- Closes a service opening in the vertical side wall of an outdoor electrics housing.
- Datum: the opening's centre. The opening is 1,185 mm long and 220 high, with 20 mm corner radii.
- The wall holds six M6 nuts, at 0 and ±611.5 mm along and ±129 mm up.
- A 3 mm foam gasket lies between, squeezed to 2 mm.
- Room: a drip rail 150 mm above the centre, the wall's lower edge 160 below, a keypad 640 behind and the wall's end 667 ahead.
- Rain, dust and the odd knock; no structural load.
- One fitter takes it off with a hand tool.
- 20 a year.

With no load to carry, the panel can be a flat sheet that laps the opening. I laser-cut it from 3 mm 5052 and powder-coat it.

At 1,255 × 290 mm it overlaps the opening by 35 mm all round, which gives the gasket a wide land with the screws inside it. Its top edge stays 5 mm under the drip rail. The 20 holes are 7 mm for M6 screws, so they forgive small errors in the nuts' places. The corners are rounded to 6 mm for hands.

The weak point is the long edge: on the wall's six nuts alone the screws would stand 611 mm apart, and the foam can bow a flat 3 mm sheet between them. Squeezed by a third, soft foam pushes with some 30 kPa, or about 1 N per mm along its 35 mm land. Over 611 mm that load would bow a strip half the panel's width by about 33 mm, and the squeeze is only 1 mm. So midway the foam would go slack and let in dust and spray; the drip rail sheds only the rain from above.

A folded rim or more screws would cure that. I keep the flat sheet and take the screws: nine along each long edge, 153 mm apart, and one midway up each end, 20 in all. At a quarter of the span the bow falls to about 0.13 mm, so the foam stays squeezed. The price is 14 more screws for the fitter to undo. I leave the seal to a spray test.

Six of the screws use the nuts that the wall has. I ask the wall's designer for 14 more M6 nuts: twelve at ±152.9, ±305.8 and ±458.6 mm along and ±129 mm up, and two at ±611.5 mm along, level with the centre. I ask the gasket's designer for 7 mm holes at all 20 places.

The part in FreeCAD (millimetres):

```python
"""Service panel."""

import FreeCAD as App
import Part
from FreeCAD import Vector

SKIN = 3
BOARD_Y, BOARD_Z = (1655, 2910), (785, 1075)  # the white service panels
CLEAR = {3: 3.4, 4: 4.5, 5: 5.5, 6: 6.6, 8: 9, 10: 11, 12: 13.5, 16: 17.5, 20: 22}

PANEL_SCREWS = [(BOARD_Y[0] + 16 + k * (BOARD_Y[1] - BOARD_Y[0] - 32) / 8, z) for k in range(9) for z in (BOARD_Z[0] + 16, BOARD_Z[1] - 16)]  # close enough to keep the foam squeezed between them
PANEL_SCREWS += [(y, sum(BOARD_Z) / 2) for y in (BOARD_Y[0] + 16, BOARD_Y[1] - 16)]  # one midway up each end
PANEL, PANEL_MIDDLE = (BOARD_Y[1] - BOARD_Y[0], BOARD_Z[1] - BOARD_Z[0]), (sum(BOARD_Y) / 2, sum(BOARD_Z) / 2)
PANEL_HOLES = [(y - PANEL_MIDDLE[0], z - PANEL_MIDDLE[1]) for y, z in PANEL_SCREWS]
size = PANEL
holes = PANEL_HOLES
thickness = SKIN

sheet = Part.makeBox(size[0], size[1], thickness, Vector(-size[0] / 2, -size[1] / 2, 0))
corners = [e for e in sheet.Edges if e.BoundBox.ZLength > thickness / 2]
sheet = sheet.makeFillet(6, corners)

d = CLEAR[6] + 0.4
sheet = sheet.cut([Part.makeCylinder(d / 2, thickness + 2, Vector(x, y, -1)) for x, y in holes])

result = sheet
Part.show(result)
```
